A lifter's rotation spindle needs a solid seat in a thin steel bracket. The bracket's web is 6 mm thick with a 49.3 mm hole on the spindle's axis; use the web's top face as datum.

The spindle has a 32 mm shank, pressed in from above, and a head 52 mm across and 7 mm thick that must rest on your part. From below, the inner ring of the upper bearing, 30 mm bore and 38 mm across its face, bears against your part 4 mm under the datum. A 4 mm dowel through the head, 20 mm off the axis, stops the spindle turning.

A sleeve passes 13 mm above the datum. Beyond 30 mm to either side, moving cams come down to 1.5 mm above it. Loads are 4.6 kN along the axis, or a moment of about 200 N·m. The part is welded in. 150 a year.

The spindle's head and the bearing's ring both need a square face around the shank, so the boss is a flanged ring turned from S355, a grade that welds to the bracket without trouble.

The flange is 56 mm across and 4 mm thick. It carries the whole spindle head, keeps 2 mm inside the cams on each side, and leaves 2 mm between the head and the sleeve above. The 49 mm spigot locates it in the web and ends 4 mm down, where its flat face stops the bearing's ring. Flange and spigot together give the shank an 8 mm long seat.

The axial load presses the flange down onto the web. Even if the weld round its rim took all 4.6 kN, a 2 mm throat would see only 13 MPa. The moment asks more of it, because it lifts one side of the flange: 200,000 N·mm / (π × 28² × 2 mm³) = 41 MPa. Both together make 54 MPa, well below the 235 MPa at which even mild steel yields, and a fillet that small stays under the cams. The bore is finished to H7 and the dowel's hole drilled after welding, because the heat would distort both.

CAD program (build123d, mm):

```python
"""Hub boss."""

from build123d import *

BOSS_Z = 52
DOWEL_AT = 20
DOWEL_SLIP = 4.1
BOSS_D, BOSS_T, BOSS_PILOT, BOSS_BORE = 56, 4, 49, 32
BRACKET_Z = 50
BRACKET_T = 6
BRACKET_TOP = BRACKET_Z + BRACKET_T
UP = (Align.CENTER, Align.CENTER, Align.MIN)


def rod(d, z0, z1, mode=Mode.ADD):
    with Locations((0, 0, z0)):
        Cylinder(d / 2, z1 - z0, align=UP, mode=mode)


def bore(d, z0, z1):
    rod(d, z0, z1, Mode.SUBTRACT)


def turned(*outline, mode=Mode.ADD):
    """A revolve about z, from (radius, z) corners."""
    with BuildSketch() as section:
        Polygon(*outline, align=None)
    add(Solid.revolve(Plane.XZ * section.face(), 360, Axis.Z), mode=mode)


r, pilot, hole, low = BOSS_D / 2, BOSS_PILOT / 2, BOSS_BORE / 2, BOSS_Z - BRACKET_TOP
with BuildPart() as boss:
    turned((hole, low), (pilot - 0.5, low), (pilot, low + 0.5), (pilot, 0), (r, 0), (r, BOSS_T), (hole + 0.5, BOSS_T), (hole, BOSS_T - 0.5))
    with Locations((DOWEL_AT, 0)):
        bore(DOWEL_SLIP, low, BOSS_T)

result = boss.part
```
